Design the anticlockwise propeller for a small quadcopter; the clockwise one will be its mirror image. Take z = 0 at the top face of the shaft's upper bush, on which the propeller rests when still.

The steel shaft is 1.95 mm across and ends at z = 16.8. Its last 2.8 mm has a flat 0.7 mm from the axis. A 1.25 mm cross hole at z = 15.2 takes a 1.2 × 4 mm screw, which enters from the flat's side; its head is 2.3 mm across and 1 mm high. A push-on cap covers everything above z = 13.7 and grips a round post 5.6 mm across.

A motor housing stands up to z = 4.5, as far as 18 mm from the axis. The next rotor's shaft is 136 mm away. Each propeller lifts 33 g in hover and 51 g at 5,900 rpm, with about 6 mN·m. Owners replace it after crashes. We need 400,000 a year, and moulds may have one slide.

A wide, slow blade needs the least power, so the diameter takes most of the room: 126 mm leaves 10 mm to the next rotor's blades. The chord is 20 mm at its widest and 10 mm at the tip, and the pitch angle falls from 21° to 12°.

It is polypropylene, which survives a touch on a wall. A blade of about 0.75 g, centred 31 mm out, pulls with some 9 N at 5,900 rpm. On about 11 mm² at the root that is 0.8 MPa. The blades thin from 1.3 to 0.9 mm.

A 5 mm stem lifts them over the motor housing. The bore is true for 2.6 mm at its top, and three ribs keep its size further down, where the mould needs draft. A flat in the bore lines up the cross screw, which holds the lift and takes the torque too: with 0.05 mm of play in the shaft's hole it bears after about 2° of turn, and the flats meet only after 2.5° or more. At 6 mN·m it presses on the polypropylene with some 2 MPa, which is harmless. The screw's hole is the one feature that needs the slide, and its head seats on a flat of the post, inside the cap.

CAD program (build123d, mm):

```python
"""Propeller anticlockwise."""

import functools
import math
from build123d import *

THIN = 0.8  # wall of the hub's outer ring
DRAFT = 1
LAND = 2.6  # the straight part of a cored hole
SHAFT_BORE = 2
SHAFT_FLAT = 0.7
STEM_D = 5
HUB_D = 9.2
HUB = (8.3, 13.7)
POST_D = 5.6
POST_TOP = 17
POST_FLAT = 1.6
CROSS_Z = 15.2
CROSS_PILOT = 0.95
BLADE = [(2.6, 3.3, 0), (4.2, 4.7, 0), (19.8, 9.1, 9), (38, 6.7, 60), (63, 5.1, 2.4), (63, -4.9, 2.4), (20.4, -10.8, 3), (2.6, -3.2, 0)]
BLADE_ROWS = [(0, 11.2, 21, 40, 1.3), (13, 9.9, 21, 45, 1.1), (26, 9.5, 20, 40, 1), (39, 9.4, 17, 36, 0.95), (52, 9.3, 14.5, 32, 0.9), (65, 9.1, 12, 30, 0.9)]  # x, height, pitch angle, camber radius, thickness
SIDES = (1, -1)


def tan(degrees):
    return math.tan(math.radians(degrees))


def neighbours(corners):
    return zip([corners[-1], *corners[:-1]], corners, [*corners[1:], corners[0]])


def inset(corners, by):
    """The outline moved inward."""
    hand = math.copysign(1, sum(a[0] * b[1] - a[1] * b[0] for a, b, _ in neighbours(corners)))
    moved = []
    for before, corner, after in neighbours(corners):
        a, b = (Vector(q[0] - p[0], q[1] - p[1]).normalized() for p, q in ((before, corner), (corner, after)))
        step = Vector(-a.Y - b.Y, a.X + b.X) * (hand * by / (1 + a.dot(b)))
        radius = corner[2] and max(corner[2] - math.copysign(1, hand * a.cross(b).Z) * by, 0.3 * corner[2])
        moved.append((corner[0] + step.X, corner[1] + step.Y, radius, *corner[3:]))
    return moved


def ring(corners, z=0):
    """A closed wire with rounded corners, at height z plus each corner's own."""
    bends = []
    for trio in neighbours(corners):
        before, at, after = (Vector(c[0], c[1], z + sum(c[3:])) for c in trio)
        a, b, radius = (before - at).normalized(), (after - at).normalized(), trio[1][2]
        half = math.radians(a.get_angle(b)) / 2
        back = radius / math.tan(half)
        bends.append([at + a * back, at + (a + b).normalized() * (radius / math.sin(half) - radius), at + b * back] if radius else [at])
    edges = []
    for _, bend, following in neighbours(bends):
        if len(bend) > 1:
            edges.append(Edge.make_three_point_arc(*bend))
        edges.append(Edge.make_line(bend[-1], following[0]))
    return Wire(edges)


def ruled(*wires):
    return Solid.make_loft(wires, ruled=True)


def prism(corners, z0, z1, draft=0):
    """The outline at z0, narrowing toward z1 by its draft."""
    if not draft:
        return Solid.extrude(Face(ring(corners, z0)), (0, 0, z1 - z0))
    return ruled(ring(corners, z0), ring(inset(corners, abs(z1 - z0) * tan(draft)), z1))


def block(x0, x1, y0, y1, z0, z1):
    return Solid.make_box(abs(x1 - x0), abs(y1 - y0), abs(z1 - z0), Plane((min(x0, x1), min(y0, y1), min(z0, z1))))


def cone(x, y, z0, z1, d0, d1):
    plane = Plane((x, y, z0), x_dir=(1, 1, 0), z_dir=(0, 0, z1 - z0))
    return Solid.make_cylinder(d0 / 2, abs(z1 - z0), plane) if d0 == d1 else Solid.make_cone(d0 / 2, d1 / 2, abs(z1 - z0), plane)


def rod(x, y, z0, z1, d):
    return cone(x, y, z0, z1, d, d)


def along_x(profile, x0, x1):
    """A profile of (y, z, radius) drawn along x."""
    return Plane.YZ * prism(profile, x0, x1)


def along_y(profile, y0, y1):
    """A profile of (x, z, radius) drawn along y."""
    return Plane.XZ * prism(profile, -y0, -y1)


def turned(profile):
    """A profile of (r, z, radius) revolved about z."""
    return Solid.revolve(Face(Plane.XZ * ring(profile)), 360, Axis.Z)


def ribbed_bore(d, mouth, top, land, rib):
    """A bore from below with its land at the top; three ribs keep its size down the drafted part."""
    bore = rod(0, 0, top - land, top, d) + cone(0, 0, mouth, top - land, d + 2 * (top - land - mouth) * tan(DRAFT), d)
    return bore - [Rot(0, 0, a) * block(d / 2, d, -rib / 2, rib / 2, mouth + 1, top - land - 2) for a in (0, 120, 240)]


def camber(row, y, share):
    """A point of a blade section; share is 1 on its upper face, -1 on the lower and 0 between them."""
    x, z, pitch, radius, thick = row
    chord = 13.5 - 0.1 * x
    return Vector(x, y, z + y * tan(pitch) - y ** 2 / (2 * radius) + share * thick / 2 * (1 - 0.25 * ((y - 1) / chord) ** 2))


def blade_section(row):
    reach = 14.5 - 0.11 * row[0]
    upper, lower = ([camber(row, y, share) for y in (-reach, 0, reach)] for share in SIDES)
    return Wire([Edge.make_three_point_arc(*upper), Edge.make_line(upper[2], lower[2]), Edge.make_three_point_arc(*lower[::-1]), Edge.make_line(lower[0], upper[0])])


def cross_hole(length):
    return Plane.XZ * rod(0, CROSS_Z, POST_D / 2 + 0.5, -length, CROSS_PILOT)


@functools.cache
def propeller():
    low, high = HUB
    r, stem = HUB_D / 2, STEM_D / 2
    waist = BLADE_ROWS[0][1] - 0.4
    with BuildPart() as prop:
        blade = Solid.make_loft([blade_section(row) for row in BLADE_ROWS]) & prism(BLADE, 0, high + 2)
        root_rib = along_y([(4, low + 1.2, 0), (15, 10.1, 0), (4, 11.4, 0)], 1.1, 2)
        with PolarLocations(0, 2):
            add([blade, root_rib])
        add(rod(0, 0, low - 2, high, HUB_D - THIN), mode=Mode.SUBTRACT)
        hub = [(0, 0, 0), (stem - 0.1, 0, 0), (stem + 0.05, high - 1.1, 0), (r - THIN - 0.1, high - 1.1, 0), (r - THIN, low, 0), (r - 0.05, low, 0), (r, waist, 0), (r - 0.08, high, 0),
               (POST_D / 2, high, 0), (POST_D / 2, high + LAND, 0), (POST_D / 2 - 0.3, POST_TOP, 0), (0, POST_TOP, 0)]
        add(Rot(0, 0, 100) * turned(hub))
        flat = block(-1, 1, SHAFT_FLAT + 0.03, 2, POST_TOP - LAND, POST_TOP)
        add([ribbed_bore(SHAFT_BORE, 0, POST_TOP, LAND, 0.5) - flat, cone(0, 0, 0, 0.3, SHAFT_BORE + 1, SHAFT_BORE + 0.4)], mode=Mode.SUBTRACT)
        # The cross screw holds lift and torque as a pin in shear; the cap covers it and keeps it in
        add([along_x([(POST_FLAT + 0.03, high, 0), (POST_FLAT - 0.03, POST_TOP + 0.1, 0), (4, POST_TOP + 0.1, 0), (4, high, 0)], -3, 3), cross_hole(3)], mode=Mode.SUBTRACT)
    return prop.part


result = propeller()
```
